Inside a robot's elbow, loose cables must be kept off a turning belt pulley, and their bundle gripped beside it. Take the pulley's axis as the datum. The round room is 114 mm across; opposite the belt its wall is open to a bay, from which the cables come in. The pulley's outer disc is 63 mm across, and its screw heads end 3 mm short of the plane where this guard may begin. The belt leaves to one side, within 30 mm above and below the axis. A cable tube of 26 mm diameter, which turns with the forearm, comes out along the axis. Stand-offs with M4 threads can be set in the housing wall. The bundle's clamp has an M6 stud 6 mm long, and the cables curl round the axis at a radius of 35 mm. Only cable pull loads the guard. The room is dry and closed; 300 are needed a year.

A flat disc does both jobs, so it is cut by laser from 4 mm 5052 aluminium and needs no paint in a closed room.

At 104 mm across it covers the pulley well past its rim and leaves 5 mm to the housing's wall. Where the bay opens there is no wall; there the disc reaches 20 mm beyond the pulley's rim, and the clamp, on the belt's side of the axis, holds the cables behind it. The 32 mm hole in the middle clears the cable tube by 3 mm. Two stand-offs hold it, 46 mm above and below the axis, where the belt doesn't run.

The clamp's M6 thread is tapped straight into the disc at radius 35 mm, on the cables' own curl. The 6 mm stud comes 2 mm through the 4 mm disc toward the pulley. At this radius its inner edge is at 32 mm, just outside the pulley disc's 31.5 mm, so the two can't touch. The thread is set 30° round from one stand-off to leave room for both.

The model, in build123d:

```python
"""Cable bridge. Its z axis is the pulley's, with the pulley on the -z side; +y points up, and the belt leaves toward -x."""

import math
from typing import NamedTuple
from build123d import *

EDGE = 0.5  # lead-in chamfer
PITCH = {3: 0.5, 4: 0.7, 5: 0.8, 6: 1, 8: 1.25, 10: 1.5, 12: 1, 16: 2, 20: 1.5, 25: 1.5, 30: 0.75, 32: 1.5, 36: 1.5, 40: 1.5}
CLEARANCE = {3: 3.4, 4: 4.5, 5: 5.5, 6: 6.6, 8: 9, 10: 11}
X, Y, Z = Vector(1, 0, 0), Vector(0, 1, 0), Vector(0, 0, 1)


def facing(at, way):
    """The plane through a point that looks along way."""
    return Plane(at, x_dir=Y if abs(way.X) > 0.9 else X, z_dir=way)


def level(z, way=Z):
    return facing((0, 0, z), way)


def polar(radius, angle):
    return radius * math.cos(math.radians(angle)), radius * math.sin(math.radians(angle))


def ring(count, circle, start=None):
    """Even spots on a bolt circle, half a pitch off the x axis unless start is given."""
    start = 180 / count if start is None else start
    return [polar(circle / 2, start + 360 * k / count) for k in range(count)]


def rounded(u0, v0, u1, v1, radius=0):
    return [(u0, v0, radius), (u1, v0, radius), (u1, v1, radius), (u0, v1, radius)]


class Holes(NamedTuple):
    """Holes of one size in a face that looks out of the metal."""

    face: Plane
    spots: list
    d: float
    depth: float  # of the thread, or of the plain hole
    kind: str = "tapped"  # tapped, plain or reamed
    through: bool = False
    counterbore: tuple = ()  # diameter, depth
    edge: float = 0  # chamfer at the hole's own mouth, where a hand can meet it

    @property
    def drill(self):
        return round(self.d - (PITCH[self.d] if self.kind == "tapped" else 0.2 if self.kind == "reamed" else 0), 1)

    @property
    def drill_depth(self):
        return self.depth + (0 if self.through else 3 * PITCH[self.d] if self.kind == "tapped" else 1 if self.kind == "reamed" else 0)

    def seats(self, grip=0):
        """Where the screws bear, grip above the face."""
        return [self.face.location * Pos(u, v, grip) for u, v in self.spots]

    def threads(self):
        ends = [[list(self.face.from_local_coords((u, v, z))) for z in (0, -self.depth)] for u, v in self.spots]
        return [{"male": False, "d": self.d, "pitch": PITCH[self.d], "from": a, "to": b} for a, b in ends]


class Seat(NamedTuple):
    """A machined bore with a flat floor, or a through bore, with its lead-in."""

    face: Plane
    d: float
    depth: float
    edge: float = EDGE


class Groove(NamedTuple):
    """A turned groove about z, from the diameter mouth to the diameter d."""

    start: float
    width: float
    mouth: float
    d: float


class Mark(NamedTuple):
    """One of a joint's two notches, which a gauge blade lines up at zero; it lies in the rim at the origin of face, whose x points outward."""

    face: Plane
    length: float = 8


class Arris(NamedTuple):
    """A cut edge that a hand meets, and that is broken by EDGE. It runs through corners of an outline on its face, with the metal on its left."""

    face: Plane
    points: list
    closed: bool = False

    @property
    def legs(self):
        return corners(self.points)[:None if self.closed else -1]


MARK_W = 3  # width and depth of the notches
ARM_NEAR = 88  # this and the next two place a like clamp in the robot's upper arm
ARM_WALL = 18
WINDOWS = (265, 575)
ARM_CLAMP_HOLE = Holes(facing((0, ARM_NEAR + ARM_WALL, WINDOWS[0] + 30), Y), [(0, 0)], 6, 9)  # for that clamp; only its thread size, M6, is used here
BRIDGE_D = 104
BRIDGE_BORE = 32
BRIDGE_T = 4
BRIDGE_SPOTS = ring(2, 92)
COIL_R, COIL_START = 35, 120  # from the clamp at this angle the cables curl round the pulley's axis
BRIDGE_CLAMP_HOLE = Holes(level(BRIDGE_T), [polar(COIL_R, COIL_START)], ARM_CLAMP_HOLE.d, BRIDGE_T, through=True)


def corners(points):
    """A closed outline of (u, v) or (u, v, radius) as legs: (start, end, None) straight, (start, end, (middle, radius)) round, radius positive to the left."""
    turns = []
    for k, point in enumerate(points):
        here, radius = Vector(*point[:2]), point[2] if len(point) > 2 else 0
        back, on = ((Vector(*points[j % len(points)][:2]) - here).normalized() for j in (k - 1, k + 1))
        half = math.radians(back.get_angle(on)) / 2
        run = radius / math.tan(half) if radius else 0
        middle = here + (back + on).normalized() * (radius / math.sin(half) - radius) if radius else here
        turns.append((here + back * run, here + on * run, (middle, math.copysign(radius, on.cross(back).Z)) if radius else None))
    legs = []
    for turn, following in zip(turns, turns[1:] + turns[:1]):
        legs += [leg for leg in (turn, (turn[1], following[0], None)) if (leg[1] - leg[0]).length > 1e-6]
    return legs


def outline(points, plane=Plane.XY):
    """A sketch of a polygon with rounded corners."""
    with BuildSketch(plane) as sketch:
        with BuildLine():
            for start, end, arc in corners(points):
                ThreePointArc(start, arc[0], end) if arc else Line(start, end)
        make_face()
    return sketch.sketch


def prism(points, plane, height, taper=0, mode=Mode.ADD):
    """Extrudes an outline; it narrows by taper degrees away from its plane."""
    face = outline(points, plane).face()
    way = plane.z_dir * math.copysign(1, height)
    extrude(face if face.normal_at().dot(way) > 0 else -face, abs(height), taper=taper, mode=mode)


def turned(profile, plane=Plane.XY, mode=Mode.ADD):
    """Revolves an outline of (radius, z) about the plane's normal."""
    revolve(outline(profile, Plane(plane.origin, plane.x_dir, -plane.y_dir)), Axis(plane.origin, plane.z_dir), mode=mode)


def bore(seat):
    r, c = seat.d / 2, seat.edge
    mouth = [(r + c, 0), (r, -c)] if c else [(r, 0)]
    turned([(0, 0), *mouth, (r, -seat.depth), (0, -seat.depth)], seat.face, Mode.SUBTRACT)


def notch(mark):
    prism(rounded(-MARK_W, -MARK_W / 2, 2 * MARK_W, MARK_W / 2, MARK_W / 2), mark.face, -mark.length, mode=Mode.SUBTRACT)


def break_along(face, legs):
    wedge = [(1.5 * EDGE, EDGE / 2), (-EDGE / 2, EDGE / 2), (-EDGE / 2, -1.5 * EDGE)]
    with BuildPart() as chip:
        for leg in legs:
            sweep(outline(wedge, Plane(leg @ 0, face.z_dir.cross(leg % 0), leg % 0)), leg)
    add(chip.part, mode=Mode.SUBTRACT)


def break_edge(arris):
    break_along(arris.face, [arris.face * (Edge.make_three_point_arc(start, arc[0], end) if arc else Edge.make_line(start, end)) for start, end, arc in arris.legs])


def recess(groove):
    turned(rounded(min(groove.mouth, groove.d) / 2, groove.start, max(groove.mouth, groove.d) / 2, groove.start + groove.width), mode=Mode.SUBTRACT)


def drill(*patterns):
    """Cuts hole patterns; a blind hole ends in the drill's point."""
    for holes in patterns:
        r, c, (wide, deep) = holes.d / 2, holes.edge, holes.counterbore or (0, 0)
        if wide:
            line = [(0, 0), (wide / 2, 0), (wide / 2, -deep), (r + c, -deep)]
        else:
            line = [(0, c), (r + 2 * c, c)]
        line += [*[(r, -deep - c)] * (c > 0), (r, -holes.depth)]
        if holes.drill_depth > holes.depth:
            line += [(holes.drill / 2, -holes.depth), (holes.drill / 2, -holes.drill_depth)]
        line.append((0, -holes.drill_depth - (0 if holes.through else 0.3 * holes.drill)))
        with BuildPart() as hole:
            turned(line)
        add([hole.part.moved(place) for place in holes.seats()], mode=Mode.SUBTRACT)


def machine(features):
    for feature in features:
        {Seat: bore, Holes: drill, Mark: notch, Groove: recess, Arris: break_edge}[type(feature)](feature)


class Flat(NamedTuple):
    thickness: float
    edge: list
    openings: list = []  # outlines
    holes: list = []  # (diameter, spots)


def disc(d):
    return rounded(-d / 2, -d / 2, d / 2, d / 2, d / 2)


CABLE_BRIDGE = Flat(BRIDGE_T, disc(BRIDGE_D), holes=[(CLEARANCE[4], BRIDGE_SPOTS), (BRIDGE_BORE, [(0, 0)])])


def flat_piece(flat, *machined):
    with BuildPart() as piece:
        prism(flat.edge, Plane.XY, flat.thickness)
        for opening in flat.openings:
            prism(opening, Plane.XY, flat.thickness, mode=Mode.SUBTRACT)
        drill(*(Holes(level(flat.thickness), spots, d, flat.thickness, "plain", True) for d, spots in flat.holes))
        machine(machined)
    return piece.part


result = flat_piece(CABLE_BRIDGE, BRIDGE_CLAMP_HOLE)
```
